This shaft takes torque from a planetary gear, through two seals, to an ROV's propeller. Datum is the gear-side face of the inner bearing; distances run toward the propeller.

- Planet carrier: -3.5 to 0, bore 6 mm, 4.5 across flats, pressed on. The sun gear begins at -4.
- Inner bearing, 8 x 16 x 5: 0 to 5.
- Nose bearing, 8 x 12 x 3.5: 8 to 11.5, fitted from the propeller's end. Its inner ring is 9.2 mm outside.
- Lip seals for 8 mm h11: 13 to 17 and 19 to 25, already in place when the shaft goes through.
- Propeller: cross pin of 2 mm at 29; hub floor at 43, where an M4 screw enters by 7 mm.

Peak torque is 0.45 N m at 3,000 rpm, thrust 85 N toward the gear. Gear end in grease, propeller end in sandy sea water. 60 a year.

The wet end calls for 316 stainless, but 316 is soft under a seal lip with sand about. So the shaft is turned and ground, and the seals' track is hard-chromed and polished.

That track is 7.96 mm, inside h11, while the bearing journals are 8 mm. The nose bearing therefore slides over the track freely and grips only at its seat. A 9 mm collar between the bearings passes thrust to them, and stays under the 9.2 mm inner ring.

Two flats on a 6.01 mm end take the carrier. Taken as a 4.5 mm round, that neck sees 27 MPa at 0.49 N m, seal drag included. It stops 0.5 mm short of the sun.

At the propeller, the pin shears at 0.45 N m / 8 mm = 56 N a side, 18 MPa. Its hole is countersunk to 2.8 mm, since the seal lips must pass it uncut. The end is tapped M4, 8.2 mm deep.

The part in build123d (millimetres):

```python
"""Shaft. The seals run on a track of hard chrome, about 900 HV; the bearings' journals are bare. Two flats take the planet carrier's torque.
z runs toward the propeller; the brief's datum, the inner bearing's gear-side face, lies at z = -28."""

from math import cos, radians, sin, sqrt
from build123d import *

PITCH = {2: 0.4, 2.5: 0.45, 3: 0.5, 4: 0.7, 5: 0.8, 6: 1}
RUN_ON = 3  # pitches that a blind hole is drilled past its thread
BEARING_BORE = 8
BEARING_W = 5
FRONT_BEARING_Z = -28
NOSE_BEARING_W = 3.5
NOSE_BEARING_Z = -20
FRONT_SHOULDER = FRONT_BEARING_Z + BEARING_W
GEAR_SIDE_GAP = 0.5
GEAR_PRESS = 0.01
SPIDER_T = 2.5
SPIDER_HUB_L = 1.5
SPIDER_BORE = 6
SPIDER_FLATS = 4.5
RETAINER_L = SPIDER_HUB_L + SPIDER_T
GEAR_FRONT = FRONT_BEARING_Z - RETAINER_L
SHAFT_D = 9
SHAFT_BACK = GEAR_FRONT + GEAR_SIDE_GAP
SHAFT_END = 15
SHAFT_TAP = 8.2
PIN_D = 2
PIN_Z = 1
PIN_MOUTH_D = 2.8  # countersunk, so that the seals' lips pass the hole uncut
TRACK_D, TRACK_Z = BEARING_BORE - 0.04, NOSE_BEARING_Z + NOSE_BEARING_W + 1  # within the seals' 8 h11; the nose bearing passes over it freely
SHAFT_OUTSIDE = [
    (SPIDER_BORE - 0.6, SHAFT_BACK), (SPIDER_BORE + GEAR_PRESS, SHAFT_BACK + 0.4), (SPIDER_BORE + GEAR_PRESS, FRONT_BEARING_Z),
    (BEARING_BORE - 0.6, FRONT_BEARING_Z), (BEARING_BORE, FRONT_BEARING_Z + 0.3), (BEARING_BORE, FRONT_SHOULDER), (SHAFT_D, FRONT_SHOULDER), (SHAFT_D, NOSE_BEARING_Z),
    (BEARING_BORE, NOSE_BEARING_Z), (BEARING_BORE, TRACK_Z - 0.5), (TRACK_D, TRACK_Z), (TRACK_D, SHAFT_END - 1.5), (BEARING_BORE - 1, SHAFT_END),
]


def mouth(at, out):
    """The mouth of a hole, and the seat of its screw: z points out of the work."""
    return Plane(origin=at, z_dir=out).location


def polar(r, angle):
    return r * cos(radians(angle)), r * sin(radians(angle))


def radial(r, angle, z):
    return mouth((*polar(r, angle), z), (*polar(1, angle), 0))


SHAFT_PIN_MOUTHS = [radial(TRACK_D / 2, angle, PIN_Z) for angle in (0, 180)]


def half_section(outside, inside=None):
    """The half section of a turned piece, from its profiles along z; arcs bulge out of the material, or into it if their radius is negative."""
    inside = inside or [(0, outside[0][1]), (0, outside[-1][1])]
    edges = []
    for points, way in ((outside, 1), (inside, -1)):
        for a, b in zip(points, points[1:]):
            start, end = Vector(a[0] / 2, 0, a[1]), Vector(b[0] / 2, 0, b[1])
            if len(b) == 2:
                edges.append(Edge.make_line(start, end))
            else:
                chord = end - start
                rise = Vector(chord.Z, 0, -chord.X).normalized() * way * b[2] * (1 - sqrt(1 - (chord.length / 2 / b[2]) ** 2))
                edges.append(Edge.make_three_point_arc(start, (start + end) / 2 + rise, end))
    for a, b in ((outside[0], inside[0]), (outside[-1], inside[-1])):
        if a[:2] != b[:2]:
            edges.append(Edge.make_line((a[0] / 2, 0, a[1]), (b[0] / 2, 0, b[1])))
    return Face(Wire.combine(edges)[0])


DOWN = (Align.CENTER, Align.CENTER, Align.MAX)


def bore(d, depth):
    Cylinder(d / 2, depth, align=DOWN, mode=Mode.SUBTRACT)


def tapped(d, depth):
    """A blind tapped hole, with the tap drill's run past the thread."""
    bore(d, depth)
    bore(d - PITCH[d], depth + RUN_ON * PITCH[d])


def countersink(d):
    Cone(0, d / 2, d / 2, align=DOWN, mode=Mode.SUBTRACT)


with BuildPart() as shaft:
    revolve(half_section(SHAFT_OUTSIDE), Axis.Z)
    with Locations((0, 0, FRONT_BEARING_Z)), GridLocations(0, SPIDER_FLATS + SPIDER_BORE, 1, 2):
        Box(SPIDER_BORE, SPIDER_BORE, RETAINER_L, align=DOWN, mode=Mode.SUBTRACT)
    with Locations((0, 0, SHAFT_END)):
        tapped(4, SHAFT_TAP)
    with Locations(*SHAFT_PIN_MOUTHS):
        bore(PIN_D, BEARING_BORE / 2)
        countersink(PIN_MOUTH_D)

result = shaft.part
```
